Fitters reach the pipe and hose joints in a solvent cabinet's exhaust plenum through a 900 x 800 mm opening in its rear wall, and a removable cover has to close it. The 10 mm wall is flat there and carries a 2 mm sponge gasket, 30 mm wide round the opening, and twelve M5 threads, four evenly spaced along each side of a 930 x 830 mm rectangle about the opening's middle; the frame of a damper begins 435 mm below that middle. The plenum holds isopropanol vapour and is drawn to at most 65 Pa below the room, one person must be able to lift the cover off, and 20 are needed a year.

The cover must seal a large opening and still be light enough for one person. Suction helps: 65 Pa on 0.9 x 0.8 m presses it onto the gasket with 47 N, so the screws don't have to hold it against the air.

That allows 5 mm polypropylene sheet, milled to shape. It stands isopropanol vapour and weighs 0.96 x 0.86 m x 5 mm x 0.91 kg/l = 3.8 kg. A 10 mm sheet would weigh twice as much.

At 960 x 860 mm it covers the gasket's full 30 mm on every side, and its lower edge ends 5 mm above the damper's frame. The corners are rounded to 12 mm.

The twelve holes are 6.6 mm for M5 screws. The 0.8 mm of room all round lets a sheet of this size meet all twelve threads without force.

CAD program (build123d, mm):

```python
"""Rear cover."""

from collections import namedtuple
from build123d import *

CUT = Mode.SUBTRACT
CLEAR = {3: 3.4, 4: 4.5, 5: 5.5, 6: 6.6, 8: 9}
THIN = 5
Cover = namedtuple("Cover", "at width height rows columns lap thick", defaults=(4, 30, THIN))
PLENUM_COVER = Cover((660, 1350), 960, 860, 4)
VIEW_R = 12


def oblong(width, height, at=(0, 0), r=0, mode=Mode.ADD):
    with Locations(at):
        if r:
            RectangleRounded(width, height, r, mode=mode)
        else:
            Rectangle(width, height, mode=mode)


def holes(points, d):
    with Locations(*points):
        Circle(d / 2, mode=CUT)


def cover_screws(cover):
    right, top = cover.columns - 1, cover.rows - 1
    return [((cover.width - cover.lap) * (i / right - 0.5), (cover.height - cover.lap) * (k / top - 0.5)) for i in range(cover.columns) for k in range(cover.rows) if i in (0, right) or k in (0, top)]


cover = PLENUM_COVER

with BuildPart() as sheet:
    with BuildSketch():
        oblong(cover.width, cover.height, r=VIEW_R)
        holes(cover_screws(cover), CLEAR[6])
    extrude(amount=cover.thick)

result = sheet.part
```
